- This piece hangs a small fixed tailplane under the left fin of a model aircraft and adds some tail area outboard of it.
- Coordinates: x out from the centre line, y aft from the nose, z up from the belly.
- Tailplane blade, inboard: meets it at x = 76. Its section runs y 303 to 437.5, 9.5 mm thick about z = 13.5. Dowels of 2 mm at y 376 and 402, z 13.5, enter 5 mm.
- Fin, above: flat base at z = 21.5, middle plane x = 80.5, up to 8 mm thick, ending at y = 392. One 2 mm dowel at y = 366 enters 5 mm.
- Load: 1.2 N up or down on blade and strip together, about 11 mm inboard of the fin's middle plane.
- Nothing behind y = 440.
- Far behind the balance: keep it light.
- Dry air, 5 to 35 °C. Yearly need: 50.

The strip continues the blade's section outward from x = 76 to 94, from y = 361 back to 440 at its outer end. It is foaming PLA with a 0.45 mm skin, since weight here acts on a long arm.

A pad rises from the section to the fin's base at z = 21.5. It is 28 mm long and 7 mm wide at the front, which gives the glue an area to carry the 13 N·mm from the tailplane. The dowel at y = 366 places it. A cheek 2 mm high follows the fin's inner flank, so the strip cannot turn about that single dowel while the glue sets.

It prints on its inner face, a 0.8 mm rib that becomes the flat joint to the blade. The outer end would be an unsupported roof, so it stays open. Bosses run out from the rib round the two blade dowels, and a cross web at y = 412 ties the skins together.

The model, in build123d:

```python
"""Left tail strip."""

import math
from functools import cache
from build123d import *

LENGTH = 440
SKIN = 0.45  # one bead: wing, fins and tail
GLUE = 0.1  # play to each side in a glued or pushed seat
PIN_D, PIN_L = 2, 10  # alignment pins
PIN_HOLE, PIN_DEEP = PIN_D + 2 * GLUE, PIN_L / 2 + 0.4
TRAILING_EDGE = 1.0
FIN_X, FIN_Z = 80.5, 21.5
FIN_ROWS = [(FIN_Z, 252, 392, 8), (30, 263, 394, 7.7), (44, 290, 397.5, 7), (60, 327, 401.5, 5.8), (69, 358, 403.7, 4.6), (73, 380, 404.7, 3.4)]
TAIL_PIN = 366
TAIL_X, TAIL_Z, STRIP_X, STRIP_Y = 76, 13.5, 94, 361
TAIL_ROWS = [(40.3, 409, 420, 2.2), (41.5, 399, 426, 3.4), (44.5, 387, 431, 4.6), (52, 362, 434.5, 6.3), (68, 317, 436.5, 8.6), (TAIL_X, 303, 437.5, 9.5)]
SADDLE, CHEEK = (7, 28), (25, 2)  # width and length of the pad that is glued under the fin; length and height of the cheek that lines it up
STRIP_PINS = (376, 402)
TAIL_WEB = 412


def spread(a, b, count, bias=1):
    """Stations from a to b; a bias over 1 crowds them toward a."""
    return [a + (b - a) * (k / (count - 1)) ** bias for k in range(count)]


def shut(curve):
    return Wire([curve, Edge.make_line(curve @ 1, curve @ 0)])


def block(x0, x1, y0, y1, z0, z1):
    return Solid.make_box(abs(x1 - x0), y1 - y0, z1 - z0, Plane((min(x0, x1), y0, z0)))


def rod(start, way, length, d):
    return Solid.make_cylinder(d / 2, length, Plane(origin=start, z_dir=way))


def half_thickness(u, thick):
    """Four-digit thickness form, at the share u of the chord."""
    return 5 * thick * (0.2969 * math.sqrt(u) - 0.126 * u - 0.3516 * u ** 2 + 0.2843 * u ** 3 - 0.1036 * u ** 4) + TRAILING_EDGE / 2 * u


def aerofoil(chord, height, wall=0.0, end=1.0):
    """Points (along, across) from the tail under the section, round its nose and back over it."""
    def point(u, side):
        a, b = (Vector(v * chord, height(v, side)) for v in (max(u - 1e-5, 0), u + 1e-5))
        way = (b - a).normalized() if u else Vector(0, side)
        return u * chord + side * wall * way.Y, height(u, side) - side * wall * way.X
    shares = [end * (1 - math.cos(t)) / (1 - math.cos(2)) for t in spread(0, 2, 13)]
    return [point(u, -1) for u in shares[:0:-1]] + [point(u, 1) for u in shares]


def through(points):
    return Edge.make_spline(points, parameters=list(range(len(points))))


def blade_points(le, te, thick, wall=0.0, lean=0.0):
    """A symmetric section that stays thick far aft, as (y, offset); lean sets its room back from a swept edge."""
    points = aerofoil(te - le - lean, lambda u, side: side * half_thickness(u * (0.75 + 0.25 * u ** 3), thick), wall, 0.97 if wall else 1)
    return [(le + lean + y, offset) for y, offset in points]


def tail_section(x, le, te, thick, wall=0.0, lean=0.0):
    return shut(through([(x, y, TAIL_Z + z) for y, z in blade_points(le, te, thick, wall, lean)]))


def strip_loft(wall=0.0):
    _, le, te, thick = TAIL_ROWS[-1]
    x0, x1 = (TAIL_X + 0.8, STRIP_X + 0.1) if wall else (TAIL_X, STRIP_X)
    return Solid.make_loft([tail_section(x0, le, te, thick, wall), tail_section(x1, le, LENGTH, thick, wall)])


UP = Vector(0, 0, 1)
LEFT = Vector(1, 0, 0)


def pin_hole(joint, way, d=PIN_HOLE, depth=PIN_DEEP):
    """The socket of an alignment pin or magnet, to both sides of a joint face, with a lead-in at each mouth."""
    r, plane = d / 2, Plane(origin=joint, z_dir=way)
    half = [(0, depth), (r - 0.3, depth), (r, depth - 0.3), (r, 0.4), (r + 0.3, 0.1)]
    outline = [plane.from_local_coords((x, 0, z)) for x, z in half + [(x, -z) for x, z in half[::-1]]]
    return Solid.revolve(Face(Wire.make_polygon(outline)), 360, Axis(joint, way))


@cache
def make_left_tail_strip():
    with BuildPart() as room:
        add(strip_loft(SKIN))
        add([block(0, 100, 290, STRIP_Y + SKIN, 0, 30), block(0, 100, TAIL_WEB, TAIL_WEB + SKIN, 0, 30)], mode=Mode.SUBTRACT)
        add([block(TAIL_X, FIN_X + 2.5, STRIP_Y, TAIL_PIN + 2.5, TAIL_Z + 1, 30), *(rod((TAIL_X, y, TAIL_Z), LEFT, 6.5, 5) for y in STRIP_PINS)], mode=Mode.SUBTRACT)
    with BuildPart() as strip:
        add(strip_loft())
        split(bisect_by=Plane.XZ.offset(-STRIP_Y), keep=Keep.BOTTOM)
        with BuildSketch(Plane.XY.offset(TAIL_Z)):  # the pad under the fin
            Polygon((TAIL_X, STRIP_Y), (TAIL_X + SADDLE[0], STRIP_Y), (TAIL_X + SADDLE[0], TAIL_PIN + 3), (FIN_X + 0.8, STRIP_Y + SADDLE[1]), (TAIL_X, STRIP_Y + SADDLE[1]), align=None)
        extrude(amount=FIN_Z - TAIL_Z)
        with BuildSketch(Plane.XY.offset(FIN_Z)):  # the cheek along the fin's inner flank
            _, le, te, thick = FIN_ROWS[0]
            with Locations((TAIL_X, STRIP_Y)):
                Rectangle(FIN_X - TAIL_X, CHEEK[0], align=Align.MIN)
            add(Face(shut(through([(FIN_X + x, y) for y, x in blade_points(le, te, thick, -1.5 * GLUE)]))), mode=Mode.SUBTRACT)
        extrude(amount=CHEEK[1], dir=UP)
        add(room.part, mode=Mode.SUBTRACT)
        add([*(pin_hole((TAIL_X, y, TAIL_Z), LEFT) for y in STRIP_PINS), pin_hole((FIN_X, TAIL_PIN, FIN_Z), UP)], mode=Mode.SUBTRACT)
    return strip.part


result = make_left_tail_strip()
```
